Design the bearing for the inner end of a fishing reel's pinion.

- The pinion's journal is 8.75 mm in diameter. It turns with the spool while the two are coupled, and slides 2.5 mm along its axis to set the spool free.
- The bearing sits in a glass-filled nylon plate, in a bore of 11.9 mm, 4.5 mm deep, with a ledge of 10.4 mm inside diameter at its bottom.
- A flat steel slide moves across the plate's open face, so nothing may stand above it.
- Radial load: about 410 N from the gear teeth at full drag, for short runs. Otherwise light.
- Grease, with some salt water.
- Needed: 40,000 a year.

A steel journal that both turns and slides under 410 N would wear the glass-filled plate, so it runs in phosphor bronze, which also stands salt water.

The ring is 12 mm outside, 0.1 mm over its seat, so it presses in and stays without a flange. A lead-in 0.4 mm long guides it into the plastic. The bore is 8.8 mm, which leaves 0.05 mm of play for the journal. The wall is 1.6 mm.

I use nearly all the depth: 4.4 mm of the 4.5 mm, so the end lies 0.1 mm below the face where the slide passes. The pressure is 410 / (8.8 × 4.4) = 10.6 MPa, moderate for greased bronze. The bush is turned from bar and reamed.

The part in CadQuery (millimetres):

```python
"""Pinion bush."""

import cadquery as cq

DECK = 35.5
LEAD_IN = 0.4
PINION_HEAD = 8.8
BUSH_Z, BUSH_D = 31, 12

outside = BUSH_D
bore = PINION_HEAD
z0 = BUSH_Z
z1 = DECK - 0.1

r = outside / 2

result = (
    cq.Workplane("XZ")
    .polyline([
        (bore / 2, z0),
        (r - LEAD_IN / 2, z0),
        (r, z0 + LEAD_IN),
        (r, z1),
        (bore / 2, z1),
    ])
    .close()
    .revolve(360, (0, 0, 0), (0, 1, 0))
)
```
